Four times a year we build a robot torso from two 3 mm walls, 150 mm apart inside. This piece ties them together just below the shoulder drives. When the robot falls on its side, up to 2.4 kN presses the walls towards each other. From the torso's centre, with y to the rear, each wall has slots 8.1 x 5.3 mm at y -15 and 29, for location, and 2.7 mm screw holes at y -36, 7 and 50, all at one height. Corner bars leave room from y -46.7 to 59.6. The neck's and the camera's leads come up from below through the middle and need a place to be tied at x ±22, y 27, with a tie 2.5 mm wide.

What the walls need is struts, not a floor. I mill a 5 mm 7075-T6 plate, 155.6 x 105 mm with its tabs, down to a grid with six open bays, through which the leads pass.

Three rails, 4 mm wide, run from wall to wall. Together they have 60 mm², so 2.4 kN makes 40 MPa. Buckling decides more: a 4 x 5 mm rail, 130 mm long and free to turn at its ends, holds about 1.1 kN, so three hold 3.3 kN even without the two rails that cross them. Those two stand at x ±22, 4 mm wide, and the leads are tied round them.

Two tabs on each edge drop into the wall slots and locate the plate. Then three M2.5 screws a side go into threads in its edges, where the frame is 10 mm wide and takes the 8.5 mm holes.

The part in build123d (millimetres):

```python
"""Shoulder deck."""

import math
from build123d import *

THICK = 5
PITCH = {2: 0.4, 2.5: 0.45, 3: 0.5}
SCREW = 2.5
TAP_DEPTH, DRILL_DEPTH = 7, 8.5
TAB = 8
TAB_L = 2.8
NOOK_R = 1.7
TORSO_HALF = 75
DECK_Y = (-46, 59)
DECK_SCREWS = (-36, 7, 50)
DECK_TABS = (-15, 29)
DECK_BAY = 20
DECK_RAIL = 4


def polar(r, angle, centre=(0, 0)):
    return centre[0] + r * math.cos(math.radians(angle)), centre[1] + r * math.sin(math.radians(angle))


def sides(points):
    return list(zip(points, points[1:] + points[:1]))


def heading(a, b):
    return math.degrees(math.atan2(b[1] - a[1], b[0] - a[0]))


def area(points):
    return sum(a[0] * b[1] - b[0] * a[1] for a, b in sides(points)) / 2


def belt(*circles):
    """The face inside a belt that runs anticlockwise round circles (x, y, r); a negative r is a hollow corner."""
    runs = sides(list(circles))
    normals = [heading(a, b) - math.degrees(math.acos((a[2] - b[2]) / math.dist(a[:2], b[:2]))) for a, b in runs]
    edges = []
    for (a, b), before, after in zip(runs, normals[-1:] + normals, normals):
        turn = (after - before) % 360 if a[2] > 0 else -((before - after) % 360)
        if a[2]:
            edges.append(Edge.make_three_point_arc(*(polar(a[2], before + turn * k / 2, a) for k in range(3))))
        edges.append(Edge.make_line(polar(a[2], after, a), polar(b[2], after, b)))
    return Face(Wire(edges))


def profile(corners, r=0):
    """A polygon with rounded corners: (x, y) takes the radius r, (x, y, radius) its own."""
    corners = list(corners) if area(list(corners)) > 0 else list(corners)[::-1]
    circles = []
    for a, b, c in zip(corners[-1:] + corners, corners, corners[1:] + corners[:1]):
        turn = (heading(b, c) - heading(a, b) + 180) % 360 - 180
        radius = math.copysign(b[2] if len(b) > 2 else r, turn)
        circles.append((*polar(radius / math.cos(math.radians(turn / 2)), heading(a, b) + turn / 2 + 90, b), radius))
    return belt(*circles)


def panel(x0, x1, y0, y1, r=0):
    return profile([(x0, y0), (x1, y0), (x1, y1), (x0, y1)], r)


def drill(spots, d):
    with Locations(*spots):
        Hole(d / 2)


def blind_taps(mouths, d=SCREW, thread=TAP_DEPTH, deep=DRILL_DEPTH):
    """Blind tapped holes; a mouth is a point and the way out of the hole."""
    with Locations(*[Location(Plane(origin=at, z_dir=out)) for at, out in mouths]):
        Cylinder(d / 2, 2 * thread, mode=Mode.SUBTRACT)
        Cylinder((d - PITCH[d]) / 2, 2 * deep, mode=Mode.SUBTRACT)


def side_taps(half, ys):
    """Tapped holes in the two edges x = +-half of a thick plate."""
    blind_taps([((side * half, y, THICK / 2), (side, 0, 0)) for side in (-1, 1) for y in ys])


def cut_out(faces, thickness):
    extrude(Sketch(faces), amount=thickness, mode=Mode.SUBTRACT)


def side_tabs(half, ys):
    """Tabs on the two edges x = +-half of a thick plate, with room for the cutter at their roots."""
    drill([(side * half, y + end * (TAB / 2 + NOOK_R)) for side in (-1, 1) for y in ys for end in (-1, 1)], 2 * NOOK_R)
    extrude(Sketch([profile([(side * half, y - TAB / 2), (side * (half + TAB_L), y - TAB / 2, 1), (side * (half + TAB_L), y + TAB / 2, 1), (side * half, y + TAB / 2)])
                    for side in (-1, 1) for y in ys]), amount=THICK)


with BuildPart() as part:
    extrude(panel(-TORSO_HALF, TORSO_HALF, *DECK_Y, 0.5), amount=THICK)
    cut_out([panel(x0, x1, y0, y1, 5) for x0, x1 in ((-65, -DECK_BAY - DECK_RAIL), (-DECK_BAY, DECK_BAY), (DECK_BAY + DECK_RAIL, 65))
             for y0, y1 in ((-42, 5), (9, 55))], THICK)
    side_tabs(TORSO_HALF, DECK_TABS)
    side_taps(TORSO_HALF, DECK_SCREWS)

result = part.part
```
